Six hinged plastic cable clamps on a robot's castings each need a carrier, so 1,800 of this part are made a year. Taking the clamp's middle as datum, the clamp's foot is about 80 mm long and 36 mm wide, with two M6 threads at ±24 mm that can only be reached from below. The casting's milled pad lies beside it, from 40 to 122 mm and 40 mm wide, with M8 threads at 58 and 104 mm. Under the clamp the rough cast surface may come within 2 mm of the pad's level. The cables run 44 mm above the part and may pull with 200 N, more than twice the weight of the whole harness. Indoor use.

The clamp's screws come from below, so the clamp can't stand on the pad itself. The carrier is a flat strip, 162 × 40 mm, bolted to the pad at one end and reaching out under the clamp at the other. The fitter screws the clamp on first, then bolts the strip down with two M8, whose heads stay clear of the clamp's foot.

With only 2 mm to the casting, the M6 heads must not stand out underneath. I countersink their holes to 13.6 mm, and 6 mm of thickness leaves 2.5 mm of straight hole above the cone.

That thickness is also strong enough. A pull away from the casting lifts the strip off the pad's edge, so the first M8 has to hold it. In the worst direction 200 N at the cables has a lever of 75 mm about that screw, and across its 9 mm hole this gives 200 × 75/((40 − 9) × 6²/6) = 81 MPa. S235 is plenty. The strip is laser-cut, countersunk and powder-coated, and the same one fits all six places.

CAD program (CadQuery, mm):

```python
"""Clamp plate."""

import cadquery as cq

CLEAR = {3: 3.4, 4: 4.5, 5: 5.5, 6: 6.6, 8: 9, 10: 11, 12: 13.5, 16: 17.5}

CLAMP_PLATE_SCREWS = [(58, 0), (104, 0)]
CLAMP_SCREWS = [(-24, 0), (24, 0)]
COUNTERSINK = 13.6  # ISO 10642 M6

plate = (
    cq.Workplane("XY", origin=(-42, 0, 0))
    .box(162, 40, 6, centered=(False, True, False))
    .edges("|Z")
    .fillet(4)
    .faces(">Z")
    .workplane(origin=(0, 0, 0))
    .pushPoints(CLAMP_PLATE_SCREWS)
    .hole(CLEAR[8])
    .faces("<Z")
    .workplane(origin=(0, 0, 0))
    .pushPoints(CLAMP_SCREWS)
    .cskHole(CLEAR[6], COUNTERSINK, 90)
)

result = plate
```
